Hold a motor and a rotor shaft 13 mm apart, true enough for module 0.4 gears, in the pod of a toy quadcopter. Datum: rotor axis at the body's seam, x outboard, z up, mm.

- Motor: 7 across, 20 long, at x -13, output face down at z -4.1. Its pinion is 5 across and reaches up to z -4.8.
- Bushes: 4 outside, 2 long. The lower starts at z -3.3, the upper ends at z 9.2.
- Gear: 22.4 across, rim top at z -5, 4.4 hub up to z -3.6.
- Lower shell: 1.4 holes in bosses at z 0, 13.1 from the axis, ±70° off x. Boss for a 1.4 screw at x 13.2, z 0. Floor at z -3.1 round a 1.7 screw at x -23.5, and beside the motor from y ±7 outward.
- Upper shell: presses down at z 0.9.
- Motor cap: rests at z 6.5 round x -13.6, 11.9 inside. A notch in its foot, 1 wide and 1.1 high, faces the rotor axis.

The rotor turns at 5,700 rpm, 31 up, lifts 0.4 N and gives 15 mN m when blocked. Four per toy, 200,000 a year.

Stiffness and a steady centre distance come first, so I mould this in glass-filled polypropylene, which does not swell with damp. The cores for the motor and the upper bush stand in the same mould half.

A 0.9 plate is clamped between the shells, and two 1.3 pegs locate it. From it rise a tower for the bushes, 5.9 across at its root, and a sleeve for the motor, 8.9 across. The rotor sits far above its bearings, so two braces with 0.8 webs stay the tower sideways. Webs fore and aft do the same along the arm.

Plain press seats would stretch these thin walls, which are weak where the melt streams meet. Three narrow ribs grip each piece instead: on a 3.96 circle for the 4 mm bushes and on 6.94 for the motor. The walls flex between them. Wings beside the sleeve carry the cap, and small steps on them centre it.

The model, in CadQuery:

```python
"""Drive carrier. Holds motor and bushes at their centre distance."""

import math
import cadquery as cq

shaft_x = 114.5  # 162 between neighbouring rotors
draft = 0.6
play = 0.1  # across each bore between its ribs, and from the web's top up to that of the cap's steps
grip = 0.02  # on each side of a press fit
lead_in = 0.3  # chamfer of bores and pegs
big_clear = 1.9
big_boss = 3.4
small_clear = 1.6
neck_x = 91
tip_x = 127.7
module = 0.4
wheel_teeth = 55
pinion_teeth = 10
gear_centres = module * (wheel_teeth + pinion_teeth) / 2
pinion_tip_r = 2.5
wheel_hub_z = -3.6
motor_d = 7
motor_z = -4.1
bush_d = 4
bush_l = 2
bush_proud = 0.2
end_play = 0.3
lower_bush_z = wheel_hub_z + end_play
collar_z = 9.2
upper_bush_z = collar_z - bush_l
carrier_z, carrier_t, web_t = lower_bush_z + bush_proud, 0.9, 0.8
tower_d, sleeve_d, sleeve_top_z = 5.9, 8.9, 6.5
bush_rib_w, bush_rib_turns = 0.4, (90, 210, 330)  # three crush ribs grip each bush, set so that the wall hardly bends at its knit line, on the outboard side
motor_crush, motor_rib_w, motor_rib_turns = 0.03, 0.5, (60, 180, 300)  # three ribs grip the motor, and the sleeve flexes between them, so that it is a push fit
brace_r, brace_turn, brace_w, brace_h = 13.1, 70, 2.2, 4.6  # two braces stay the tower across the arm with 10 N/mm, so that the rotor whirls at three times its top speed
peg_d = 1.3
peg_l = 2.4
cap_flange_t = 0.8


def lean(height, angle=draft):
    return abs(height) * math.tan(math.radians(angle))


def pin(d, z0, z1, x=0, y=0, angle=draft):
    """A post or hole that is d across at z1 and grows toward its root at z0."""
    height, root, way = abs(z1 - z0), cq.Vector(x, y, z0), cq.Vector(0, 0, z1 - z0)
    if angle:
        return cq.Workplane(obj=cq.Solid.makeCone(d / 2 + lean(height, angle), d / 2, height, root, way))
    return cq.Workplane(obj=cq.Solid.makeCylinder(d / 2, height, root, way))


def slab(x0, x1, y0, y1, z0, z1, angle=draft):
    """A rib or pocket that has these sides at z1 and grows toward its root at z0."""
    e = lean(z1 - z0, angle)
    return (
        cq.Workplane("XY", origin=((x0 + x1) / 2, (y0 + y1) / 2, z0))
        .rect(abs(x1 - x0) + 2 * e, abs(y1 - y0) + 2 * e)
        .extrude(z1 - z0, taper=angle)
    )


def turned(points):
    """A round body from its (radius, height) outline."""
    return cq.Workplane("XZ").polyline(points).close().revolve(360, (0, 0, 0), (0, 1, 0))


def mouth(d, z, way, x=0, y=0):
    """The lead-in of a bore that is d across and runs from z along way (1 up, -1 down)."""
    return pin(d - 0.1, z, z + way * (lead_in + 0.05), x, y, 45)


def spin(body, turn):
    """The body turned about the rotor shaft."""
    return body.rotate((0, 0, 0), (0, 0, 1), turn)


def gusset(x, z0, z1):
    """A web that falls from z0 on the carrier's tower to z1 at x."""
    return (
        cq.Workplane("XZ")
        .polyline([(0, 0), (x, 0), (x, z1), (tower_d / 2, z0), (0, z0)])
        .close()
        .extrude(web_t, both=True)
        .intersect(slab(-1, x, -web_t / 2, web_t / 2, 0, z0))
    )


motor, tail, nose = -gear_centres, neck_x - shaft_x, tip_x - shaft_x
tower_top_z = collar_z - bush_proud

# tower and motor sleeve
carrier = pin(tower_d - lean(carrier_z) * 2, 0, carrier_z).union(pin(tower_d - lean(tower_top_z) * 2, 0, tower_top_z))
for z in (motor_z - 0.8, sleeve_top_z):
    carrier = carrier.union(pin(sleeve_d - lean(z) * 2, 0, z, motor))
carrier = carrier.cut(slab(motor, 0, -5, 5, motor_z - 1, motor_z, 0))  # room for the wheel

# arm
carrier = (
    carrier.union(pin(big_boss + 0.2, 0, carrier_z, tail))
    .union(cq.Workplane("XY", origin=((tail + nose) / 2, 0, 0)).slot2D(nose - tail + 3, 3).extrude(carrier_t))
    .union(cq.Workplane("XY", origin=(tail, 0, 0)).circle(big_boss / 2 + 0.1 + lean(carrier_z)).extrude(carrier_t))
)

# braces with their pegs
brace = (
    cq.Workplane("XY", origin=((brace_r - 0.4) / 2, 0, 0))
    .slot2D(brace_r - 0.4 + brace_w, brace_w)
    .extrude(carrier_t)
    .union(gusset(brace_r - 1.8, brace_h, carrier_t + 0.5))
    .union(pin(peg_d, 0, lead_in - peg_l, brace_r))
    .union(pin(peg_d - 2 * lead_in, lead_in - peg_l, -peg_l, brace_r, angle=45))
)
for s in (-1, 1):
    carrier = carrier.union(spin(brace, s * brace_turn))

# webs and wings
carrier = (
    carrier.union(slab(motor + motor_d / 2 + 0.3, 0, -web_t / 2, web_t / 2, 0, sleeve_top_z + cap_flange_t - play))
    .union(slab(tail, motor, -web_t / 2, web_t / 2, 0, carrier_z + 0.5))  # keel under the tail
    .union(gusset(nose - 2.4, 3.2, carrier_t + 0.5))  # gusset over the nose
    .union(slab(motor - 1, motor - 0.2, -7.4, 7.4, 0, sleeve_top_z))  # wings carry the cap and stand on the lower shell
    .union(slab(motor - 1 - lean(3.4), motor - 0.2 + lean(3.4), -8.6, 8.6, 0, carrier_z))
    .union(slab(motor - 1, motor - 0.2, -5.6, 5.6, sleeve_top_z, sleeve_top_z + cap_flange_t, 0))  # steps that centre the cap
)

# motor bore
motor_bore = pin(motor_d + play, sleeve_top_z, motor_z, motor)
rib = slab(0, sleeve_d / 2, -motor_rib_w / 2, motor_rib_w / 2, motor_z, sleeve_top_z - 0.6)
for turn in motor_rib_turns:
    motor_bore = motor_bore.cut(spin(rib, turn).translate((motor, 0, 0)))
motor_mouth = mouth(motor_d - 2 * motor_crush, sleeve_top_z - 0.6, -1, motor).intersect(
    pin(motor_d + play, motor_z, sleeve_top_z, motor)
)
carrier = (
    carrier.cut(motor_bore)
    .cut(pin(motor_d + 0.6, sleeve_top_z, sleeve_top_z + 1, motor, angle=0))
    .cut(pin(motor_d - 2 * motor_crush, motor_z, sleeve_top_z, motor, angle=0))
    .cut(motor_mouth)
    .cut(pin(2 * pinion_tip_r + 0.6, motor_z - 1, motor_z, motor, angle=0))
)

# bush seats
seat = bush_d / 2 - grip
carrier = carrier.cut(
    turned(
        [
            (0, carrier_z),
            (seat + 0.2, carrier_z),
            (seat, carrier_z + 0.3),
            (seat, lower_bush_z + bush_l),
            (1.6, lower_bush_z + bush_l),
            (1.58, 0),
            (1.66, upper_bush_z),
            (seat, upper_bush_z),
            (seat, tower_top_z - 0.3),
            (seat + 0.2, tower_top_z),
            (0, tower_top_z),
        ]
    )
)
bush_rib = slab(0, tower_d / 2, -bush_rib_w / 2, bush_rib_w / 2, lower_bush_z, collar_z, 0)
for z in (lower_bush_z, upper_bush_z):
    bush_bore = pin(bush_d + play, z, z + bush_l, angle=0)
    for turn in bush_rib_turns:
        bush_bore = bush_bore.cut(spin(bush_rib, turn))
    carrier = carrier.cut(bush_bore)

# screw holes
carrier = (
    carrier.cut(pin(big_clear, carrier_z, carrier_t, tail, angle=0))
    .cut(pin(small_clear, 0, carrier_t, nose, angle=0))
    .cut(mouth(big_clear, carrier_z, 1, tail))
    .cut(mouth(small_clear, carrier_t, -1, nose))
)

result = carrier
```
